- Closes the greased gear of a robot's wrist joint and carries the outer bearing of its input shaft.
- Datum: the gear axis and the outer face of the gear's fixed ring; heights are outward.
- Fixed ring: 59.98 across and 6.5 thick, the only thing that can centre this part. Twelve M3 screws on a 54 circle, the first at 15°, pass through both into the arm. The arm's face lies 3.5 below the datum.
- Bearing: 8 × 16 × 5, from 0.7 to 5.7 high. It takes the shaft's outward thrust.
- The shaft is 10.5 across above the bearing, and its belt pulley begins at 7.0.
- A cover's seal begins 31.6 from the axis.
- An O-ring of 46 bore and 1 mm cord lies on the fixed ring's face.
- The shaft runs at up to 6,000 rpm, with about 120 N of belt pull.
- Grease must be refillable. 400 a year.

The bearing must run true to the gear, so everything that matters is turned in one chucking: skirt, face and bearing seat. The material is 6061.

A skirt 3 mm deep and 1.2 thick fits over the fixed ring with 0.02 mm of play. It ends 0.5 above the arm's face, so the cap seats on the gear and not on the arm. Its outside diameter is 62.4, inside the cover's seal.

The flange is 3 mm thick under the screw heads. A boss of 24 mm holds the bearing, and a lip with a 14 mm hole takes the outward thrust. The boss ends at 6.5, half a millimetre under the pulley. A recess 0.75 deep squeezes the 1 mm O-ring. Where the M3 grease plug goes through, the disc stands 1 mm higher than the flange; above the recess that leaves 3.25 mm of thread.

CAD program (FreeCAD, mm):

```python
"""J5 bearing cap. Z runs outward along the gear axis; the datum, the fixed ring's outer face, lies at z = 54.5."""

import math
import FreeCAD as App
import Part
from FreeCAD import Vector

LEAD = 0.5
CLEAR = {3: 3.4}
SMALL_GRIP = 0.01
CORD_SEAT = (0.75, 1.4)


def polar(r, angle):
    return r * math.cos(math.radians(angle)), r * math.sin(math.radians(angle))


def ring(d, count, start=0):
    return [polar(d / 2, start + 360 * k / count) for k in range(count)]


SCREW_START = 15

# Strain wave component set: the circular spline
C17_OD = 60
C17_WIDTH = 6.5
C17_PCD = 54
C17_COUNT = 12

BEARING_688 = (8, 16, 5)
J5_SEAT = 48
J5_CAP_T = 3
J5_SKIRT = (1.2, 3)
J5_O_SEAT = 48.2


def chamfered(profile):
    """The corners (r, z) of a half section; a third number is the chamfer at that corner."""
    points = []
    for before, (r, z, *size), after in zip(profile[-1:] + profile, profile, profile[1:] + profile[:1]):
        if not size:
            points.append((r, z))
            continue
        for other in (before, after):
            k = size[0] / math.dist(other[:2], (r, z))
            points.append((r + (other[0] - r) * k, z + (other[1] - z) * k))
    return points


def section(profile):
    points = [Vector(r, 0, z) for r, z in chamfered(profile)]
    return Part.Face(Part.makePolygon(points + points[:1]))


def drilled(top, end, d, points):
    """Through-hole cutters, running 1 mm past both faces."""
    return [Part.makeCylinder(d / 2, top - end + 2, Vector(x, y, end - 1)) for x, y in points]


J5_CAP = J5_SEAT + C17_WIDTH
J5_SPACER = (8.1, 10, 1)
J5_WAVE_TOP = J5_CAP - 0.3
J5_OUTER = J5_WAVE_TOP + J5_SPACER[2]
J5_PLUG, J5_PLUG_TOP = polar(20.5, 90), J5_CAP + J5_CAP_T + 1
J5_CAP_R, J5_CAP_SEAT, J5_CAP_TOP = C17_OD / 2 + J5_SKIRT[0], (BEARING_688[1] - SMALL_GRIP) / 2, J5_OUTER + 5.8
J5_BEARING_CAP = [(J5_CAP_SEAT, J5_CAP + CORD_SEAT[0], 0.3), (J5_O_SEAT / 2, J5_CAP + CORD_SEAT[0]), (J5_O_SEAT / 2, J5_CAP), (C17_OD / 2, J5_CAP), (C17_OD / 2, J5_CAP - J5_SKIRT[1], 0.3),
                  (J5_CAP_R, J5_CAP - J5_SKIRT[1], 0.3), (J5_CAP_R, J5_CAP + J5_CAP_T, 0.3), (23.5, J5_CAP + J5_CAP_T), (23.5, J5_PLUG_TOP, 0.3), (12, J5_PLUG_TOP), (12, J5_CAP_TOP, LEAD),
                  (7, J5_CAP_TOP), (7, J5_OUTER + 5), (J5_CAP_SEAT, J5_OUTER + 5)]

screws = drilled(J5_CAP + J5_CAP_T, J5_CAP, CLEAR[3], ring(C17_PCD, C17_COUNT, SCREW_START))
grease_plug = drilled(J5_PLUG_TOP, J5_CAP, 3, [J5_PLUG])

piece = section(J5_BEARING_CAP).revolve(Vector(0, 0, 0), Vector(0, 0, 1), 360)
piece = piece.cut(screws + grease_plug)

result = piece
Part.show(result)
```
